Inside a faucet's spray head, an 8 mm steel ball rolls along a plastic floor and drops onto a soft seat to shut off water at up to 0.75 MPa and 65 °C. Measured inwards from the valve body's outer face, the floor lies at 3.7 mm. A 7 mm hole leads through it, with a 9.4 mm counterbore 2.7 mm deep from outside. A steel washer, 9 mm across with a 4.3 mm hole, is pressed in behind the seat and ends up between 0.5 and 1.3 mm. With the ball away, at least 12 mm² must be open. The ball must roll on and off without a step, thousands of times. Each head has two seats: 120,000 a year.

A soft, hot-water-proof seal means EPDM, pressed in a mould that parts at the flange.

The bore is 4.3 mm, like the washer's, and leaves 14.5 mm² open. The shut ball presses on its edge with 0.75 × 14.5 = 11 N, besides its spring. It sinks only 0.6 mm below its rolling height, so it can be pushed off sideways.

A 7 mm neck fills the hole and, before the washer is pressed in, ends at 3.4 mm, 0.3 mm short of the floor. Behind it a 9 mm flange, 1.7 mm thick, lies in the counterbore. The washer squeezes it by 0.3 mm, or 18%, which seals round the outside and keeps the seat from being drawn into the chamber. The 0.2 mm gap round the flange gives the rubber somewhere to go, but not enough: it holds 8 of the 15 mm³ that the washer displaces. Nothing backs the neck, so most of the rest lifts its 24 mm² end by about 0.3 mm, which brings it up to the floor. A neck moulded flush with the floor would end that much above it, and put a step in the ball's way.

The model, in FreeCAD:

```python
"""Valve seat."""

import FreeCAD as App
import Part
from FreeCAD import Vector

VALVE_UNDER = -9.7
VALVE_FLOOR = -6
SEAT_BORE = 4.3
SEAT_D, SEAT_FLANGE, SEAT_SPIGOT, SEAT_WASHER, SEAT_STEP = 7, 9, 0.5, 0.8, 2.7

# The washer squeezes the flange by 0.3, which lifts the neck's end as much, up to the floor
low, step, top = SEAT_SPIGOT + SEAT_WASHER - 0.3, SEAT_STEP, VALVE_FLOOR - VALVE_UNDER - 0.3

base = Vector(0, 0, low)
flange = Part.makeCylinder(SEAT_FLANGE / 2, step - low, base)
neck = Part.makeCylinder(SEAT_D / 2, top - low, base)
bore = Part.makeCylinder(SEAT_BORE / 2, top - low + 2, Vector(0, 0, low - 1))

seat = flange.fuse(neck).cut(bore).removeSplitter()

result = seat
Part.show(result)
```
